The base of an underwater arm is two parallel plates, 15 mm thick and 64 mm apart, which hold the arm's vertical slew pin between them. This part joins the plates behind the pin and helps bolt the base to the vehicle.

Datum: the pin's axis; x to port, y aft, millimetres.

- Both plates have countersunk holes for M10 × 35 screws at x −31, y 75, 170 and 330.
- The lower plate also has holes at x −31, y 215 and 370. M10 × 60 screws come up there through the vehicle's 20 mm beam.
- Room: x −50 to 0, y 40 to 395. A cylinder swings to port of it and the arm's hub ahead of it.
- At stall the arm loads its pin with 610 N m of tipping moment. The arm slews 46.5° to port and 47.5° to starboard, and the moment turns with it.
- Sea water. Ten vehicles a year, one part each.

The tipping moment becomes a push in one plate and a pull in the other: 610 N m over the 79 mm between their middles is 7.7 kN. This part has to bring the upper plate's share down to the vehicle.

Separate pillars at each screw would lean more under that force. One solid bar is stiffer, and it also spaces the plates evenly. It is 38 mm wide, 335 mm long and 64 mm high, milled from a block of 6061-T6, the plates' own metal.

Three M10 screws hold each plate. With the arm straight ahead the upper three share 7.7 kN almost evenly, at most 48 MPa in shear even without friction. With the arm slewed fully to starboard, the force passes 162 mm from the middle of the three and twists the plate about them with 1.25 kN m. The front screw then takes 6.5 kN, or 113 MPa on its 58 mm²; an A4-70 screw yields in shear at about 260 MPa, so it holds. All six enter 20 mm into holes 26 mm deep, so threads from above and below at the same place leave 12 mm between them. The two longer screws from the beam enter 25 mm.

The bar runs from x −50 to −12, which leaves 12 mm of its room free beside the cylinder.

The part in build123d (millimetres):

```python
"""Base bar."""

import math
from build123d import *

Z = Vector(0, 0, 1)
DOWN = (Align.CENTER, Align.CENTER, Align.MAX)
SIDES = (1, -1)  # upper face, lower face
PITCH = {3: 0.5, 4: 0.7, 5: 0.8, 6: 1, 8: 1.25, 10: 1.5, 12: 1.75, 20: 2.5}
BASE_GAP = 64
BASE_L = 395
BASE_BAR = (-50, -12, 50)
BASE_BOLTS_Y = (215, 370)
BASE_TOP_SCREWS_Y = (75, 170, 330)


def shape(corners):
    """A flat face through corners (u, v) or (u, v, radius)."""
    points, edges, ends = [Vector(*c[:2]) for c in corners], [], []
    for k, p in enumerate(points):
        r = corners[k][2] if len(corners[k]) > 2 else 0
        a, b = (points[k - 1] - p).normalized(), (points[(k + 1) % len(points)] - p).normalized()
        half = math.radians(a.get_angle(b)) / 2
        ends.append((p + a * (r / math.tan(half)), p + b * (r / math.tan(half))))
        if r:
            edges.append(Edge.make_three_point_arc(ends[k][0], p + (a + b).normalized() * (r / math.sin(half) - r), ends[k][1]))
    edges += [Edge.make_line(ends[k - 1][1], ends[k][0]) for k in range(len(ends))]
    face = Face(Wire(edges))
    return face if face.normal_at().Z > 0 else -face


def oblong(u0, u1, v0, v1, r=0):
    return shape([(u0, v0, r), (u1, v0, r), (u1, v1, r), (u0, v1, r)])


def facing(point, out):
    """The place at point whose z points out of the work."""
    return Plane(origin=point, z_dir=out).location


def holes(points, out, d, depth, sink=0):
    """Holes from the face at points, against out."""
    with Locations(*[facing(p, out) for p in points]):
        Cylinder(d / 2, depth, align=DOWN, mode=Mode.SUBTRACT)
        if sink:
            Cone(d / 2, sink / 2, (sink - d) / 2, align=DOWN, mode=Mode.SUBTRACT)


def tapped(points, out, m, reach):
    """Blind threads for screws that reach so far in."""
    holes(points, out, m, math.ceil(reach + 3.5 * PITCH[m]))


BASE_BAR_X = (BASE_BAR[0] + BASE_BAR[1]) / 2

with BuildPart() as bar:
    with BuildSketch():
        add(oblong(BASE_BAR[0], BASE_BAR[1], BASE_BAR[2], BASE_L - 10))
    extrude(amount=BASE_GAP / 2, both=True)
    for s in SIDES:
        tapped([(BASE_BAR_X, y, s * BASE_GAP / 2) for y in BASE_TOP_SCREWS_Y], Z * s, 10, 20)
    tapped([(BASE_BAR_X, y, -BASE_GAP / 2) for y in BASE_BOLTS_Y], -Z, 10, 25)

result = bar.part
```
